- Front half of the cover round a robot's left forearm; it also helps to hold the hand.
- Datum: the elbow's axis, x outward, z up, y 0 on the forearm's mid-plane, where the back half meets it.
- Elbow: a ball of 30 mm radius, with a 46 mm stem rising from it. As the forearm lifts by 90°, the stem swings through this half.
- Inside: a 3 mm steel blade on the mid-plane, with holes at x −10, z −60 and x −17, z −100. Screws of 2.9 mm come through from the back and reach 9 mm past the mid-plane.
- Hand: a 30 mm peg, 21 mm long, on an axis at x −24. A screw through the back half, at z −128, keeps it in. The forearm ends at z −140.
- 20 N may push the hand at z −211.
- People can touch the moving elbow, whose drive gives up to 5 N m. 120 a year.

The shell narrows to the front, and notch, bosses and pilots all run along y, so a simple two-part mould could release it. But 120 a year don't pay for that mould, so the half is sintered in PA12 with 2.5 mm walls, filled and painted.

The notch for the stem is 49 mm wide with a round bottom, which leaves 1.5 mm on each side through the whole 90°. Its rim is rounded to 0.8 mm, because fingers can reach it. That doesn't make it safe: as the forearm lifts, the notch's bottom closes to 3 mm from the stem, 33 mm from the axis, and the drive's 5 N m can crush a finger there with 5 / 0.033 = 152 N. So the designer of the elbow's drive is asked to limit it to 2 N m, by the current limit in its servo, before the elbow moves near people. That leaves 61 N. A 12 mm finger is caught sooner, 23 mm from the axis, and there the limit leaves 2 / 0.023 = 87 N instead of 217 N, under the 140 N that ISO/TS 15066 sets for a clamped hand or finger. It limits the pressure too, and on the rim of a 2.5 mm wall 87 N may still press too hard. So force and pressure must be measured at the notch before the elbow moves near people, and the torque lowered further if either is too high. Lifting forearm and hand with 0.2 kg in it takes about 1 N m, so the elbow can still do its work.

Two 9 mm bosses end 1.5 mm from the mid-plane, so they bear on the steel blade and clamp it against the back half. Their 2.3 mm pilots take the screws. A 20 N push on the hand puts 20 × 151 / 41 = 74 N on the lower boss, which is little.

The lowest 19 mm stay solid round half of a 30.2 mm bore, and so steady the hand's peg; the back half's screw keeps it from sliding out. The edge stops 0.25 mm short of the mid-plane, for a 0.5 mm seam.

The part in CadQuery (millimetres):

```python
"""Left forearm front, in the robot's frame: the elbow's axis lies at x 176, z 868, and the front is at -y."""

import math
import cadquery as cq


def polar(radius, degrees):
    return radius * math.cos(math.radians(degrees)), radius * math.sin(math.radians(degrees))


ARM_X, ELBOW_Z, WRIST_X, WRIST_Z = 176, 868, 152, 728
SHEET = 3
WALL = 2.5
SEAM = 0.5
PILOT = {2.2: 1.75, 2.9: 2.3}  # for thread-forming screws
# Each row: height, centre in x, half the width, depth to the front and back
FOREARM = [(z, x, half, half) for z, x, half in [
    (WRIST_Z, WRIST_X, 21), (754, 157, 26), (784, 161, 30), (813, 167, 33), (843, 174, 34.5), (ELBOW_Z, ARM_X, 34), (882, ARM_X, 31), (892, ARM_X, 25.5)]]
STEM_D = 46
FOREARM_BOSSES = [(166, 808), (159, 768)]
BOSS_D = 9
WRIST_D = 30
WRIST_L = 22


def running(lengths):
    """The distance from the start to each joint of a chain."""
    marks = [0]
    for length in lengths:
        marks.append(marks[-1] + length)
    return marks


def passed(marks, s):
    """How many of the marks lie at or before s."""
    return sum(mark <= s for mark in marks)


def eased(rows, count=240):
    """Many rows at even steps, on curves that pass through the given ones and never overshoot them."""
    steps = [math.hypot(b[0] - a[0], max(abs(v - u) for u, v in zip(a[1:], b[1:]))) for a, b in zip(rows, rows[1:])]
    rates = [[(v - u) / h for u, v in zip(a, b)] for a, b, h in zip(rows, rows[1:], steps)]
    slopes = [rates[0], *([2 * p * q / (p + q) if p * q > 0 else 0 for p, q in zip(a, b)] for a, b in zip(rates, rates[1:])), rates[-1]]
    marks, out = running(steps), []
    for i in range(count + 1):
        s = marks[-1] * i / count
        k = min(passed(marks, s), len(steps)) - 1
        t, h = (s - marks[k]) / steps[k], steps[k]
        out.append([(1 + 2 * t) * (1 - t) ** 2 * a + t * (1 - t) ** 2 * h * p + t * t * (3 - 2 * t) * b + t * t * (t - 1) * h * q for a, b, p, q in zip(rows[k], rows[k + 1], slopes[k], slopes[k + 1])])
    return out


def between(fine, z):
    """The row at height z; past the ends the last slope runs on."""
    k = min(max(sum(row[0] < z for row in fine), 1), len(fine) - 1)
    a, b = fine[k - 1], fine[k]
    return [u + (v - u) * (z - a[0]) / (b[0] - a[0]) for u, v in zip(a, b)]


def inset(fine, z, wall):
    """The row at height z of the surface that lies wall inside the skin."""
    near = [(between(fine, z + up), across) for across, up in (polar(wall, a) for a in range(-88, 89, 4))]
    left, right = -min(r[2] - r[1] - d for r, d in near), min(r[1] + r[2] - d for r, d in near)
    return [z, (left + right) / 2, (right - left) / 2, min(r[3] - d for r, d in near)]


def half_section(row, side):
    """Thirteen points at even steps round the front (side -1) or back of a row, and the curve through them."""
    z, x, half, deep = row
    fine = [cq.Vector(x + half * c, side * deep * round(s, 9), z) for c, s in (polar(1, 0.9 * k) for k in range(201))]
    run = running((b - a).Length for a, b in zip(fine, fine[1:]))
    spots = [(passed(run, s) - 1, s) for s in (run[-1] * k / 12 for k in range(1, 12))]
    points = [fine[0], *(fine[i] + (fine[i + 1] - fine[i]) * ((s - run[i]) / (run[i + 1] - run[i])) for i, s in spots), fine[-1]]
    ways = [cq.Vector(0, way * side * run[-1] / 12, 0) for way in (1, -1)]
    return cq.Edge.makeSpline(points, tangents=ways, parameters=list(range(13)), scale=False)


def levels(rows, wall=0, count=20):
    fine = eased(rows)
    if wall:
        low, high = rows[0][0] - 1, rows[-1][0] + 1
        fine = eased([inset(fine, z, wall) for z in (low, *(r[0] for r in fine[2:-2:4]), high)])
    return fine[::len(fine) // count]


def body(rows, wall=0):
    """The smooth solid through the rows. With wall: the room inside it, which runs out of both ends."""
    wires = [cq.Wire.assembleEdges([half_section(row, side) for side in (-1, 1)]) for row in levels(rows, wall)]
    return cq.Workplane(obj=cq.Solid.makeLoft(wires))


NOTCH_ROUND = 0.8  # on the rim of the forearm's notch

# All that lies in front of the seam
front = cq.Workplane("XZ", origin=(ARM_X, -SEAM / 2, 800)).rect(400, 400).extrude(200)
half = body(FOREARM).intersect(front)

# The room inside, around the screw bosses
bosses = cq.Workplane("XZ", origin=(0, -SHEET / 2, 0)).pushPoints(FOREARM_BOSSES).circle(BOSS_D / 2).extrude(50)
above_wrist = cq.Workplane("XY", origin=(ARM_X, 0, WRIST_Z + WRIST_L - 3)).rect(400, 400).extrude(200)
half = half.cut(body(FOREARM, WALL).intersect(above_wrist).cut(bosses))

# The wrist's socket
half = half.cut(cq.Workplane("XY", origin=(WRIST_X, 0, WRIST_Z)).circle((WRIST_D + 0.2) / 2).extrude(WRIST_L))

# the notch in which the ball's stem swings
wide = STEM_D + 3
notch = (
    cq.Workplane("XZ", origin=(ARM_X, 0, ELBOW_Z - 1.5))
    .moveTo(-wide / 2, 53.5)
    .lineTo(-wide / 2, 0)
    .threePointArc((0, -wide / 2), (wide / 2, 0))
    .lineTo(wide / 2, 53.5)
    .close()
    .extrude(60)
)
half = half.cut(notch)


def on_notch(edge):
    middle = edge.positionAt(0.5)
    return abs(middle.x - ARM_X) < wide / 2 + 0.1 and middle.z > ELBOW_Z - wide


# The skin is the largest face
half = half.faces().sort(lambda face: face.Area())[-1].edges().filter(on_notch).fillet(NOTCH_ROUND)

# Holes of screws that go through the back half into the front one
pilots = (
    cq.Workplane("XZ", origin=(0, SHEET / 2 + 2.5, 0))
    .pushPoints(FOREARM_BOSSES)
    .circle(PILOT[2.9] / 2)
    .extrude(15)
)
result = half.cut(pilots)
```
